We need a rotating carrier for 16 chess pieces that a gripper takes one by one. Each piece has a foot 25 mm across with a 0.8 mm rounded edge, and weighs under 50 g. A gripper with open fingers must get between them: its two fingers are 9 mm wide, reach 21 mm to either side of the piece's middle, and stand on a line at 45 degrees to the carrier's radius.

Datum: the rotation axis, at the top of the drive's flange. The flange is 24 mm across, with a centring boss of 7 mm, 3.5 mm high, and four M3 threads on a 16 mm circle. An inductive switch with 1 mm range looks upward at 26 mm radius, its face 3.6 mm below the flange's top; it must see steel once a turn.

The nearest fixed neighbour is 104.5 mm from the axis. The carrier turns 90 degrees in 0.6 s, and pieces must not creep. 50 a year.

Low inertia and 16 secure places are what count. A disc of 4 mm aluminium, 192 mm across, weighs about 0.3 kg and stays 8.5 mm clear of its neighbour. It is cut from plate that is taped down, so no clamps are in the cutter's way.

Eight nests lie on a radius of 79 mm and eight on 47.5 mm. Along the outer ring the feet then have gaps of 35 mm, along the inner ring 11 mm, and between the rings 6.5 mm. An open finger reaches 8.5 mm past the foot that it takes, too far to stand between the rings along the radius; at 45 degrees it passes every other foot with at least 3 mm to spare. A quarter turn in 0.6 s needs 17.5 rad/s², or 1.4 m/s² along the outer ring, with up to 2.2 m/s² outward. The nests are 25.6 mm wide and 1 mm deep, just past the foot's rounding, so a piece meets an upright edge and cannot creep.

A 7 mm bore centres the disc on the boss, and four countersunk M3 screws keep the top flat. The switch cannot rely on aluminium, so an M3 thread at 26 mm radius takes a steel screw from below. Its 3 mm head passes the switch at 0.6 mm.

The part in build123d (millimetres):

```python
"""Turntable plate."""

import math
from functools import cache
from build123d import *

CLEAR_D = {2: 2.2, 2.5: 2.9, 3: 3.4, 4: 4.5, 5: 5.5, 6: 6.6, 8: 9}
CSINK = 2.24  # ISO 10642: head over thread diameter
TABLE_D = 192
TABLE_T = 4
NEST_DEEP = 1
PAWN_R = 79
OFFICER_R = 47.5
HUB_PCD = 16
HUB_PILOT = 7
INDEX_AT = (-10, 24)
FOOT_D = 25
UP = (0, 0, 1)
C, LO, HI = Align.CENTER, Align.MIN, Align.MAX
CUT = Mode.SUBTRACT


def ring(radius, count, z, start=0):
    return [(radius * math.cos(a), radius * math.sin(a), z) for a in (math.radians(start + 360 * k / count) for k in range(count))]


def on(points, out):
    return Locations(*[Plane(p, z_dir=out) for p in points])


def drill(points, out, d, depth):
    with on(points, out):
        Cylinder(d / 2, depth, align=(C, C, HI), mode=CUT)


def bevel(points, out, d, size):
    with on(points, out):
        Cone(d / 2, d / 2 + size, size, align=(C, C, HI), mode=CUT)


def countersink(points, out, m, depth):
    drill(points, out, CLEAR_D[m], depth)
    bevel(points, out, CLEAR_D[m], (CSINK * m - CLEAR_D[m]) / 2)


def index_flag(z):
    """The head of a steel screw under the plate passes over the index switch."""
    return ring(math.hypot(*INDEX_AT), 1, z, 180)


@cache
def make_turntable_plate():
    with BuildPart() as part:
        Cylinder(TABLE_D / 2, TABLE_T, align=(C, C, LO))
        drill(ring(PAWN_R, 8, TABLE_T) + ring(OFFICER_R, 8, TABLE_T), UP, FOOT_D + 0.6, NEST_DEEP)
        drill([(0, 0, TABLE_T)], UP, HUB_PILOT, TABLE_T)
        countersink(ring(HUB_PCD / 2, 4, TABLE_T), UP, 3, TABLE_T)
        drill(index_flag(TABLE_T), UP, 3, TABLE_T)
    return part.part


result = make_turntable_plate()
```
